- Function: bring a small servo rotor up to its specified inertia by adding 0.020 kg cm², and serve as its rear balancing plane.
- Datum: rear face of the rotor core, distances rearward.
- Shaft seat: 8.015–8.021 mm, from 0 to 15, where the rear bearing starts.
- Core at 0: about 16.6 mm across, with a 10 mm bore. Magnet ends lie flush with it, out to 20.4 mm; magnetic metal must keep clear of them.
- Fixed bearing hub, 20 mm across: begins at 14.6.
- Stator: the rotor is inserted through a 21.6 mm bore.
- Torque on the fit while the rotor accelerates: 0.19 N m.
- Speed: 5000 rpm at most.
- 30,000 needed each year.

Inertia grows with the fourth power of the radius, so the collar is as large as the stator lets through: 21 mm, with 0.3 mm to spare all round. At 14 mm long it gives π/2 × 0.00785 g/mm³ × 13.4 × (10.5⁴ − 4⁴), nearly 0.020 kg cm², and still stops 0.6 mm short of the fixed hub.

Free-cutting steel is dense and quick to turn from bar. It is also magnetic, so a nose 14 mm across and 0.6 mm high touches the core alone and keeps the large diameter off the magnets' ends.

The bore is reamed to 8.000–8.009 mm, 0.006 to 0.021 mm tight. At the loosest, about 65 MPa and friction of 0.1 hold some 9 N m against the 0.19 asked, so no key unbalances it. Nose, outside and bore come from one chucking, which keeps them concentric.

The model, in CadQuery:

```python
"""Inertia collar. Brings the rotor to 0.05 kg cm2, and is its second balancing plane."""

import cadquery as cq

LEAD_IN = 0.4
EDGE = 0.3
COLLAR_D = 21  # passes through the stator
COLLAR_L = 14
COLLAR_BORE = 8
COLLAR_NOSE = (14, 0.6)  # keeps the steel off the magnets' ends


def bush_bore(d, length):
    """Section of a bore with a lead-in at each end."""
    return [(d / 2 + EDGE, 0), (d / 2, EDGE), (d / 2, length - EDGE), (d / 2 + EDGE, length)]


COLLAR_OUTSIDE = [(COLLAR_NOSE[0] / 2, 0), (COLLAR_NOSE[0] / 2, COLLAR_NOSE[1]), (COLLAR_D / 2 - EDGE, COLLAR_NOSE[1]), (COLLAR_D / 2, COLLAR_NOSE[1] + EDGE),
                  (COLLAR_D / 2, COLLAR_L - LEAD_IN), (COLLAR_D / 2 - LEAD_IN, COLLAR_L)]

result = (
    cq.Workplane("XZ")
    .polyline(COLLAR_OUTSIDE + bush_bore(COLLAR_BORE, COLLAR_L)[::-1])
    .close()
    .revolve(360, (0, 0), (0, 1))
)
```
